Two cables of up to 8 mm run along the underside of a monitor arm's upper half, and a clip has to hold them there. The arm is a round tube, 39 mm outside with a 2.5 mm wall, and has a window on each side at the height of its axis, 7.2 mm along the arm and 3.2 mm high; a slider moves inside the tube, 16.75 mm from the axis. The cables' pull is slight, but the hoop behind the screen can knock against the clip when the screen is turned to its end. Fitters push the clip on from below, and 100,000 are made a year.

PA6 is tough enough for the hoop's knocks and bends enough to snap on, so the clip is moulded in it as one U, without screws.

The U follows the tube's 19.5 mm radius and hangs 11 mm lower, which leaves room for both cables side by side. It is 12 mm wide with a 3.5 mm wall, and its sides taper by 1 degree from the middle for the mould.

The arms wrap the tube to 9 mm above its axis. A square barb on each arm, 7 x 3 mm, stands 2 mm into its window. Their ends are 35 mm apart, so the arms spread by 4 mm in all as they pass the 39 mm tube. The barbs end 17.5 mm from the axis, clear of the slider. In their windows they keep the clip from sliding along or turning round the arm, and their square lower faces keep it from being pulled off.

The part in FreeCAD (millimetres):

```python
"""Cable clip. A U that hangs under the arm, and wraps it past its middle: x across the arm, y up, z along it."""

import math

import FreeCAD as App
import Part
from FreeCAD import Vector

PLASTIC_DRAFT = 1
ARM_R = 19.5
CLIP_W = 12
CLIP_T = 3.5
CLIP_DROP = 34
CLIP_BARB = (7, 3, 2)
CLIP_WRAP = 9

r, low = ARM_R, ARM_R + CLIP_T - CLIP_DROP
length, height, depth = CLIP_BARB


def drafted_slot(radius, draft):
    """Upright slot from y = low to y = 0 between its arc centres, narrowing from z = 0 up."""
    h = CLIP_W / 2
    end = radius - h * math.tan(math.radians(draft))
    top = Part.makeCone(radius, end, h, Vector(0, 0, 0), Vector(0, 0, 1), 180)
    bottom = top.rotated(Vector(0, low / 2, 0), Vector(0, 0, 1), 180)
    section = Part.makePolygon([
        Vector(-radius, 0, 0),
        Vector(radius, 0, 0),
        Vector(end, 0, h),
        Vector(-end, 0, h),
        Vector(-radius, 0, 0),
    ])
    middle = Part.Face(section).extrude(Vector(0, low, 0))
    return middle.multiFuse([top, bottom]).removeSplitter()


inside = drafted_slot(r, -PLASTIC_DRAFT)
clip = drafted_slot(r + CLIP_T, PLASTIC_DRAFT).cut(inside)
clip = clip.fuse(clip.mirror(Vector(0, 0, 0), Vector(0, 0, 1))).removeSplitter()

outline_h = 2 * CLIP_DROP + CLIP_W
outline = Part.makeBox(
    4 * r, outline_h, CLIP_W + 0.4,
    Vector(-2 * r, CLIP_WRAP - outline_h, -(CLIP_W + 0.4) / 2),
)
x_edges = [e for e in outline.Edges if abs(e.tangentAt(e.FirstParameter).x) > 0.9]
outline = outline.makeFillet(CLIP_W / 2, x_edges)
clip = clip.common(outline)

# square barbs
points = [
    (r + 1, -height / 2),
    (r + 1, height / 2),
    (r - depth + 0.6, height / 2),
    (r - depth, height / 2 - 0.6),
    (r - depth, -height / 2),
]
profile = Part.makePolygon([Vector(x, y, -length / 2) for x, y in points + points[:1]])
barb = Part.Face(profile).extrude(Vector(0, 0, length))
clip = clip.multiFuse([barb, barb.mirror(Vector(0, 0, 0), Vector(1, 0, 0))]).removeSplitter()

result = clip
Part.show(result)
```
